- Hangs one side of a drone's parcel hopper under its landing gear. Drawing it out lengthwise frees the hopper for service.
- Datum: the middle of the craft's length; y runs along the part.
- Hangers on the landing gear: bores of 12.1 mm from y = 111 to 125 and from −111 to −125. Each has an M4 thread that enters its bore from the side.
- Eyes on the hopper: bores of 12.3 mm from 100.5 to 110.5, and the same at −y.
- Load: hopper and parcel together weigh about 5 kg and hang on four eyes; landings reach 3 g.
- Salt air and rain.
- Two per craft, 80 a year.

This is a long hinge pin more than a beam. Each eye lies right beside its hanger, so the load of 5 × 9.81 × 3 / 4 = 37 N acts only 5.5 mm from the hanger's face. In a 12 mm tube with a 1 mm wall that gives about 2 MPa.

Four short pins would carry it too, but one tube through both ends means two pieces to draw instead of four, and it lines up the eyes by itself. So I saw stock 6061 tube to 270 mm, which leaves 10 mm outside each hanger to grip. No holes are needed: set screws in the hangers' threads hold it. They must be tightened lightly, as the wall is thin, and so they need thread lock: if the rotors' vibration backs them out, the rail can slide from its eyes and drop the hopper. Anodising keeps salt from seizing it in the bores.

CAD program (CadQuery, mm):

```python
"""Hopper rail. It lies along x from its end at 0; the brief's y is x - 135."""

import cadquery as cq

TUBE_WALL = 1
RAIL_D = 12
RAIL_L = 270


d = RAIL_D
wall = TUBE_WALL
length = RAIL_L

result = cq.Workplane("YZ").circle(d / 2).circle(d / 2 - wall).extrude(length)
```
